The cut end of a wire, up to 13.5 mm over its jacket, needs an insulating cover where it leaves a 600 V outdoor clamp. The cover also comes with 4.5 ml of grease in it for the wire's end. Each clamp has two, so 400,000 a year.

It slides down into the clamp's end wall and lifts out by hand. Datum: the deck on top of that wall. The groove is 1.75 mm wide and 20.9 across at the deck, narrows by 0.6° a side, and ends in a round foot 26.6 below. The opening inside it is about 17.8 wide, centred 13 below the deck, with a round foot 25.6 below the deck. On the deck there is room for 22.9 along the groove, starting 0.9 inward of the groove's middle. At one of the two places the groove and the opening have no foot: the outer edge of the groove stops 9.6 below the deck and the inner one 18.6, and the cover must not work loose there either. It may stand out up to 25 mm from the groove's middle.

The cover must snap in, come out by hand and keep its shape, so it is a hard TPE of 55 Shore D, injection moulded. The cup has an even 1.5 mm wall; the corners under the bar are solid and 3.2 mm thick, so they cool last and may sink a little.

The cup is 17 mm wide and 25.2 mm high outside. Its 14 mm inside width takes the 13.5 mm jacket, and at about 20 mm deep it holds some 5.3 ml, enough for the grease. It stands out 20.8 mm.

The flange is 1.65 mm thick at the deck and tapers like the groove, so it goes in easily and ends with 0.1 mm of play. A bar 22.5 mm long on top rests on the deck and sets the depth. It is only 1.2 mm high, so the fingers lift the cover by its cup.

Each flange edge has a bead 0.6 mm high, beginning 9.6 mm below the deck. Where the groove runs on, the beads grip its sides; where it stops short, the outer one snaps under its end.

The model, in CadQuery:

```python
"""End cap.

z = 0 is the middle of the cup's height, 13 mm under the deck; x = 0 is the groove's middle, and the cup points to +x.
DECK_H, LIP_H and CAP_DROP are measured from a level 2.6 mm under the deck.
"""

import cadquery as cq

GUIDE_DRAFT = 0.6
DECK_H = 2.6
LIP_H = 7.0
CAP_H, CAP_L, CAP_EDGE_R, CAP_DRAFT = 25.2, 20.8, 1.2, 0.5
CAP_W, CAP_WALL = 17.0, 1.5
CAP_DROP = 10.4
FLANGE_T = 1.65
FLANGE_RIM = 1.6
FLANGE_FOOT = 1.0
BEAD_L, BEAD_H, BEAD_DROP = 2.4, 0.6, LIP_H + 1.2  # grip the groove's sides, or snap under the edge that stops short
BAR_T, BAR_L, BAR_H = 3.2, 22.5, 1.2


def mirrored(half):
    """A whole outline from its right half."""
    return half + [(-u, v) for u, v in reversed(half) if u]


top, flange_w = CAP_DROP + DECK_H, CAP_W + 2 * FLANGE_RIM

# Flange, tapered like its groove, with a bead on each edge
edge = flange_w / 2
beads = (
    cq.Workplane("YZ")
    .center(0, CAP_DROP - BEAD_DROP)
    .polyline(mirrored([(edge, -BEAD_L / 2), (edge + BEAD_H, -BEAD_L / 8), (edge + BEAD_H, BEAD_L / 8),
                        (edge, BEAD_L / 2)]))
    .close()
    .extrude(FLANGE_T, both=True)
)
groove = (
    cq.Workplane(cq.Plane(origin=(0, 0, top), xDir=(1, 0, 0), normal=(0, 0, -1)))
    .rect(FLANGE_T, 2 * flange_w)
    .extrude(2 * CAP_H, taper=GUIDE_DRAFT)
)
flange = (
    cq.Workplane("YZ")
    .slot2D(CAP_H + 2 * FLANGE_FOOT, flange_w, 90)
    .extrude(FLANGE_T, both=True)
    .union(cq.Workplane("YZ").center(0, top / 2).rect(flange_w, top).extrude(FLANGE_T, both=True))
    .union(beads)
    .intersect(groove)
)

body = (
    cq.Workplane("YZ")
    .slot2D(CAP_H, CAP_W, 90)
    .extrude(CAP_L, taper=CAP_DRAFT)
    .faces(">X")
    .edges()
    .fillet(CAP_EDGE_R)
)

# The head fills the top of the opening, and its bar lies on the deck
head = (
    cq.Workplane("YZ")
    .center(0, top - CAP_W / 4)
    .rect(CAP_W, CAP_W / 2)
    .extrude(BAR_T - FLANGE_T / 2)
)
bar = (
    cq.Workplane("XY", origin=(-FLANGE_T / 2, 0, top))
    .box(BAR_T, BAR_L, BAR_H, centered=(False, True, False))
    .edges("|X")
    .fillet(0.4)
)
cavity = (
    cq.Workplane("YZ", origin=(-FLANGE_T / 2, 0, 0))
    .slot2D(CAP_H - 2 * CAP_WALL, CAP_W - 2 * CAP_WALL, 90)
    .extrude(CAP_L + FLANGE_T / 2 - CAP_WALL, taper=CAP_DRAFT)
)

result = flange.union(body).union(head).union(bar).cut(cavity)
```
